A person in a hurry must be able to stop a robotic mower by hitting this part anywhere on top with less than 20 N, outdoors and in the rain. With the datum at its middle, on the level of its hinge, the hinge lies 62 mm to the rear in two saddles with upright slots 4.3 mm wide, from 30.8 to 34.2 mm off the middle line; the lid's deck is 4.5 mm below, and a spring of 15.5 mm outside and 13.3 mm inside diameter stands on it, 19 mm high, pushing with 8.6 N and 1.07 N/mm. It carries two 10 × 5 mm magnets with their lower faces at 0.5 mm, 21 mm left and right, sinks 3 mm at its middle, is held down by a frame 2.2 mm above the datum, and has a well of 100 × 85 mm, from 31 mm ahead of the datum to 69 mm behind it. Under the root of each arm, 28 mm behind the datum and 1.8 mm below it, the lid has a rest that takes a blow on the pressed cap; 50,000 are made a year.

A plunger this wide would cock when hit at a corner; a hinged cap can't. Two arms, 3 mm thick, run back to 4 mm pins that lie in the saddles.

Pressed, the spring gives 8.6 + 3 × 1.07 = 12 N. With the hinge 62 mm behind it, that takes 9 N at the front of the top and 17 N at its rear. The cap is about 79 × 56 mm at its foot and slopes up to the rear.

A flange 2.2 mm thick runs round the foot. The frame holds it down, and its front edge meets the deck after 2.8°, which ends the stroke.

It is moulded in ASA, coloured red through, with 2 mm walls. Inside, a hollow boss centres the spring, four ribs take its push, and two bosses hold the glued magnets. Wall, arms and pins all part at the hinge's level, so no slide is needed.

The model, in CadQuery:

```python
"""Stop button. Its flange and its hinge are z = 0. Two magnets work the two Hall sensors under the lid: 14 mT at rest, 23 mT pressed. It takes 9 N at its front edge and 17 N at the rear."""

import math
import cadquery as cq


def tan(degrees):
    return math.tan(math.radians(degrees))


def polar(r, degrees):
    return r * math.cos(math.radians(degrees)), r * math.sin(math.radians(degrees))


SMALL_COVE = 1
SIDES = (-1, 1)
STOP_LIFT = 4.5
STOP_FLANGE = (2.4, 2.2)
STOP_ARM = 62
STOP_ARM_Y = 29
STOP_ARM_T = 3
STOP_PIN = 4
STOP_BASE = [(-28, 38.5), (-27, 39.5), (25, 37.5), (28, 34)]  # half outlines about the datum
STOP_TOP = [(-18, 27), (-12, 34), (14, 29.5), (20, 24)]
STOP_SKIRT, STOP_HEIGHT, STOP_SLOPE = 9, 35.5, 7
STOP_MAGNETS = [(0, s * 21) for s in SIDES]
STOP_MAGNET = (10, 5)
STOP_SPRING = dict(wire=1.1, outer=15.5, active_coils=4, free_length=27, fitted_length=19)


def peg(x, y, d, z0, z1, draft=0.5):
    """A boss or core pin, d across at z0, that narrows toward z1."""
    high = abs(z1 - z0)
    cone = cq.Solid.makeCone(d / 2, d / 2 - high * tan(draft), high, cq.Vector(x, y, z0), cq.Vector(0, 0, z1 - z0))
    return cq.Workplane(obj=cone)


def rib(a, b, thick, z0, z1, draft=0.5):
    """A rib from a to b, that thick at z0."""
    run = cq.Vector(*b) - cq.Vector(*a)
    plane = cq.Plane(((a[0] + b[0]) / 2, (a[1] + b[1]) / 2, z0), run, (0, 0, 1))
    inset = abs(z1 - z0) * tan(draft)
    return (
        cq.Workplane(plane)
        .rect(run.Length, thick)
        .workplane(offset=z1 - z0)
        .rect(run.Length - 2 * inset, thick - 2 * inset)
        .loft(ruled=True)
    )


def stop_rim(half, z, inset=0, slope=0):
    points = [(x - inset * math.copysign(1, x), y - inset * math.copysign(1, y)) for x, y in half + [(x, -y) for x, y in half[::-1]]]
    return cq.Wire.makePolygon([cq.Vector(x, y, z + x * tan(slope)) for x, y in points], close=True)


def stop_body(inset=0):
    foot = -1 if inset else 0
    rims = [
        stop_rim(STOP_BASE, foot, inset - 0.15),
        stop_rim(STOP_BASE, STOP_SKIRT, inset),
        stop_rim(STOP_TOP, STOP_HEIGHT - inset, inset * 0.8, STOP_SLOPE),
    ]
    return cq.Workplane(obj=cq.Solid.makeLoft(rims, True))


seat, (magnet_d, magnet_t), (wide, thick) = STOP_SPRING["fitted_length"] - STOP_LIFT, STOP_MAGNET, STOP_FLANGE

# spring boss with its ribs, and magnet bosses
inside = peg(0, 0, 13.2, STOP_HEIGHT + 5, seat - 5, 0.7)
for a in range(45, 360, 90):
    inside = inside.union(rib(polar(5, a), polar(9, a), 1.4, STOP_HEIGHT + 5, seat))
for x, y in STOP_MAGNETS:
    inside = inside.union(peg(x, y, magnet_d + 4, STOP_HEIGHT + 5, 0.5, 0.8))
inside = inside.cut(peg(0, 0, 9.6, seat - 5, STOP_HEIGHT + 5, 0.7))
for x, y in STOP_MAGNETS:
    inside = inside.cut(peg(x, y, magnet_d + 0.25, 0.5, 0.5 + magnet_t, 0.8))
    inside = inside.cut(peg(x, y, magnet_d - 0.8, 0.5, STOP_HEIGHT + 5, 0.7))

room = stop_body(2).faces(">Z").edges().fillet(SMALL_COVE).cut(inside)

button = stop_body().faces(">Z").edges().fillet(1.5)
button = button.union(cq.Solid.extrudeLinear(stop_rim(STOP_BASE, 0, -wide), [], cq.Vector(0, 0, thick)))
for s in SIDES:
    arm = rib((STOP_BASE[-1][0] - 1, s * STOP_ARM_Y), (STOP_ARM + 3, s * STOP_ARM_Y), STOP_ARM_T, 0, 6)
    # along the button's hinge, which lies at z = 0
    pin = cq.Workplane("XZ", origin=(STOP_ARM, s * STOP_ARM_Y, 0)).circle(STOP_PIN / 2).extrude(-s * 5.5)
    button = button.union(arm).union(pin)
button = button.cut(room)

# the inside corners in which the walls and the arms rise from the flange
wall_roots = button.edges(cq.selectors.BoxSelector((-29, -40, thick - 0.1), (28.5, 40, thick + 0.1)))
arm_roots = button.edges(cq.selectors.BoxSelector((28.5, -31, thick - 0.1), (30, 31, thick + 0.1)))
ceiling = (
    button.faces()
    .filter(lambda face: face.normalAt().z < -0.9 and face.Center().z > seat)
    .sort(lambda face: face.Area())[-1]
    .val()
)
boss_roots = [edge for wire in ceiling.innerWires() for edge in wire.Edges()]
button = button.newObject(wall_roots.vals() + arm_roots.vals() + boss_roots).fillet(SMALL_COVE / 2)

result = button
```
